- **Job:** close the lower end of a pool cleaner's ASA body, so that all water passes through a soft valve tube. Stations run up the body's axis.
- **Body:** the room is 45.4 mm wide, from 23 mm behind the axis to about 45 mm in front. A 0.7 mm shoulder stops the plate. It lies at station 33 and, from 28.5 mm ahead of the axis, rises at 45 degrees.
- **Valve:** its soft round mouth ends at station 33, with a 26.4 mm bore, 30.6 mm outside and three sealing rings of 33.2 mm up to station 43. It is pushed in blind from above, and pulled out for service.
- **Below:** an ASA suction tube on a plate 33.6 mm wide, 3 mm thick, with its face at station 29.9 and its front edge 29.3 mm ahead of the axis, on 13 mm corners. It must sit within 0.25 mm sideways while it is fixed.
- **Load:** 0.3 bar of suction, pulsing, and up to 630 N from the tube, both upward. Chlorinated water.
- **Quantity:** 50,000 a year.

Suction and the tube's 630 N both press the plate on its shoulder, so the cement mainly has to seal; bending under the 630 N is to be tested. I mould the plate in ASA like its neighbours and cement it, with a gap of 0.08 mm round a skirt 7.5 mm deep. The plate is 3 mm thick and follows the shoulder's crank.

The valve's mouth drops into a round seat of 32.6 mm bore, which squeezes each ring by 0.3 mm. A shoulder with a 26 mm hole lies under it. Nobody sees the mouth arrive, so six sloping ribs, the longest up to station 60, lead it in.

Underneath, two pairs of short ribs fit round the tube's plate with 0.2 mm a side and a 1 mm lead-in. They hold it in line while the cement sets, without a jig. Seat and guides draw upward, skirt and ribs downward, so the mould needs no slides.

CAD program (CadQuery, mm):

```python
"""Inlet plate."""

import math
import cadquery as cq

LEAN = 45
DRAFT, SEAT_DRAFT, CEMENT_GAP = 1, 0.6, 0.08
BODY_ROWS = [
    (-37, 25.5, 26, 54, 5, 7.5),
    (13, 25, 25.4, 49.5, 5, 8),
    (63, 24.5, 24.7, 45, 5.3, 8.5),
    (113, 24, 24, 40.5, 5.7, 9),
    (163, 23.5, 23.3, 36.5, 6.3, 10),
    (213, 23, 22.6, 33.5, 8, 11),
    (263, 22.2, 21.9, 30, 13, 14),
    (313, 21.2, 21.1, 25.5, 18, 18),
    (363, 20.5, 20.5, 20.5, 20.5, 20.5),
]
CROWN = 6  # degrees through which each side curves before its corner begins
WALL = 2.8
INLET_INSET, INLET_T, INLET_SKIRT = 2.1, 3, 7.5
INLET_Z, INLET_CRANK_Y, INLET_BORE = 33, 28.5, 26
SEAT_R, SEAT_WALL, SEAT_Z, SEAT_TOP = 16.3, 2.1, 32.4, 46
GUIDE_ANGLES, GUIDE_R, GUIDE_TOP = (0, 70, 110, 180, 235, 305), 27, 60  # sloping ribs lead the diaphragm's mouth into its seat
THROAT_PLATE, THROAT_CORNER_R = (16.8, -18.9, 29.3), 13  # half width, back, front
NEST_Y, NEST_RIB_T, NEST_PLAY, NEST_LEAD = (-14, 25), 1.8, 0.2, 1  # two pairs of ribs in the inlet plate's skirt locate that plate


def slope(degrees):
    return math.tan(math.radians(degrees))


def section(half, back, front, r_back, r_front):
    """A crowned rectangle of tangent arcs; a circle where all five sizes agree."""
    sin, cos = math.sin(math.radians(CROWN)), math.cos(math.radians(CROWN))

    def arc(centre, radius, start, end, sx, sy):
        turns = (math.radians(a) for a in (start, (start + end) / 2, end))
        return cq.Edge.makeThreePointArc(*(cq.Vector(sx * (centre[0] + radius * math.cos(t)), sy * (centre[1] + radius * math.sin(t)), 0) for t in turns))

    edges = []
    for way, depth, r in ((1, front, r_front), (-1, back, r_back)):
        crown, flank = (((a - r) * sin - (b - r) * (1 - cos)) / (sin**2 - (1 - cos) ** 2) for a, b in ((half, depth), (depth, half)))
        flank_centre, corner_centre = (half - r - flank, 0), (half - r - flank * (1 - cos), flank * sin)
        edges += [
            arc(flank_centre, r + flank, 0, CROWN, way, way),
            arc(corner_centre, r, CROWN, 90 - CROWN, way, way),
            arc((0, depth - r - crown), r + crown, 90 - CROWN, 90 + CROWN, way, way),
            arc(corner_centre, r, 90 - CROWN, CROWN, -way, way),
            arc(flank_centre, r + flank, CROWN, 0, -way, way),
        ]
    return cq.Wire.assembleEdges(edges)


def skin(inset=0.0):
    """The solid through the body's rows, or the one that lies inset inside it."""
    wires = [section(*(max(size - inset, 0.8) for size in sizes)).moved(cq.Location(cq.Vector(0, 0, z))) for z, *sizes in BODY_ROWS]
    return cq.Workplane(obj=cq.Solid.makeLoft(wires))


def turned(*corners):
    """A solid of revolution about Z from its corners: (radius, z)."""
    return cq.Workplane("XZ").polyline(corners).close().revolve(360, (0, 0, 0), (0, 1, 0))


def under_inlet(drop=0.0):
    """All that lies under the inlet plate's cranked top, lowered by drop."""
    top, crank = INLET_Z - drop, INLET_CRANK_Y + drop * slope(LEAN / 2)
    corners = [(-40, -60), (70, -60), (70, top + (70 - crank) / slope(LEAN)), (crank, top), (-40, top)]
    return cq.Workplane("YZ").polyline(corners).close().extrude(40, both=True)


def throat_plan(z, play=0.0):
    """The outline of the throat's plate, play larger at its sides and front; it runs on past the back edge."""
    half, back, front = THROAT_PLATE
    x, y, r = half + play, front + play, THROAT_CORNER_R + play
    return (
        cq.Workplane("XY", origin=(0, 0, z))
        .moveTo(-x, back - 1)
        .lineTo(x, back - 1)
        .lineTo(x, y - r)
        .tangentArcPoint((x - r, y), relative=False)
        .lineTo(r - x, y)
        .tangentArcPoint((-x, y - r), relative=False)
        .close()
        .val()
    )


def make_inlet_plate():
    outside, floor, wall = INLET_INSET + CEMENT_GAP, INLET_Z - INLET_T, SEAT_R + SEAT_WALL

    rib = (
        cq.Workplane("XY", origin=(0, 0, floor + 1))
        .rect(GUIDE_R + 2, 2.1, centered=(False, True))
        .extrude(GUIDE_TOP - floor, taper=SEAT_DRAFT)
        .intersect(turned((wall - 0.8, floor), (GUIDE_R, floor), (GUIDE_R - 0.5, GUIDE_TOP), (GUIDE_R - 1.5, GUIDE_TOP), (wall - 0.8, SEAT_TOP - 0.3)))
    )
    guides = cq.Workplane()
    for angle in GUIDE_ANGLES:
        guides = guides.union(rib.rotate((0, 0, 0), (0, 0, 1), angle))
    guides = guides.intersect(skin(WALL + 0.4))

    funnel = ((floor + 1, NEST_PLAY), (floor - INLET_T + NEST_LEAD, NEST_PLAY + 0.05), (floor - INLET_T, NEST_PLAY + NEST_LEAD))
    # it keeps the throat, the suction tube under this plate, in line while the cement sets
    nest = (
        cq.Workplane("XY", origin=(0, 0, floor + 1))
        .pushPoints([(0, y) for y in NEST_Y])
        .rect(2 * GUIDE_R, NEST_RIB_T)
        .extrude(-INLET_T - 1, taper=DRAFT)
        .intersect(skin(outside + INLET_T / 2))
        .cut(cq.Workplane(obj=cq.Solid.makeLoft([throat_plan(z, play) for z, play in funnel], True)))
    )

    plate = (
        skin(outside)
        .intersect(under_inlet())
        .cut(skin(outside + INLET_T).intersect(under_inlet(INLET_T)))
        .cut(under_inlet(INLET_SKIRT))
        .union(nest)
    )
    # the seat for the diaphragm's mouth, with a lead-in above and a shoulder below
    return (
        plate.union(turned((0, floor + 1), (wall + 0.1, floor + 1), (wall - 0.1, SEAT_TOP), (0, SEAT_TOP)))
        .union(guides)
        .cut(turned((0, floor - 1), (INLET_BORE / 2, floor - 1), (INLET_BORE / 2 + 0.05, SEAT_Z), (SEAT_R - 0.08, SEAT_Z), (SEAT_R + 0.08, SEAT_TOP - 2), (wall - 0.6, SEAT_TOP), (0, SEAT_TOP)))
    )


result = make_inlet_plate()
```
